We need the barrel of a tape guide roller, two per machine and 200 a year. It spins freely on a fixed 8 mm shaft.

From the shaft's collar, z = 0, the bearings are 8 x 16 x 5, one at z = 0 to 5 and one at z = 20 to 25, with a spacer between their inner rings. A clip follows at z = 25. Plastic guide rings with a 28.0 mm bore are pushed onto the barrel from both ends and must stay put without glue or screws.

Tape 15 mm wide runs at z = 3.5 to 18.5, with up to 47 N in each run. On one of the two rollers its adhesive side faces the barrel, and it must come away cleanly.

Two demands meet on the outside: plastic rings must grip it, and adhesive must not. A knurl along the full length answers both. Its points bite into the rings, and they give the adhesive little area to hold.

Over the knurl the barrel measures 28.08 mm, 0.08 mm more than the rings' bore. Chamfers of 0.5 mm start the rings and the bearings.

I turn it from 6061-T6 and anodise it. The bore is a plain 15.99 mm from end to end, so both bearing seats come from one pass and line up. No inner shoulder is needed, as the spacer sets the bearings' distance. The length is 25 mm, flush with their outer faces.

The wall is 6 mm, ample for 94 N of tape load. Knurling comes first, while the bar is still solid, so that its pressure can't distort the seats.

CAD program (CadQuery, mm):

```python
"""Roller barrel. Knurled all along: that holds the acetal rings and keeps the adhesive from sticking."""

import cadquery as cq

SMALL_BEARING = (8, 16, 5)
LEAD_IN = 0.5
SMALL_SEAT = SMALL_BEARING[1] - 0.01
PRESS = 0.08  # on a knurled barrel that an acetal ring is pressed onto
BARREL_D = 28
BARREL_L = 25

result = (
    cq.Workplane("XY")
    .circle((BARREL_D + PRESS) / 2)
    .circle(SMALL_SEAT / 2)
    .extrude(BARREL_L)
    .edges("%CIRCLE")
    .chamfer(LEAD_IN)
)
```
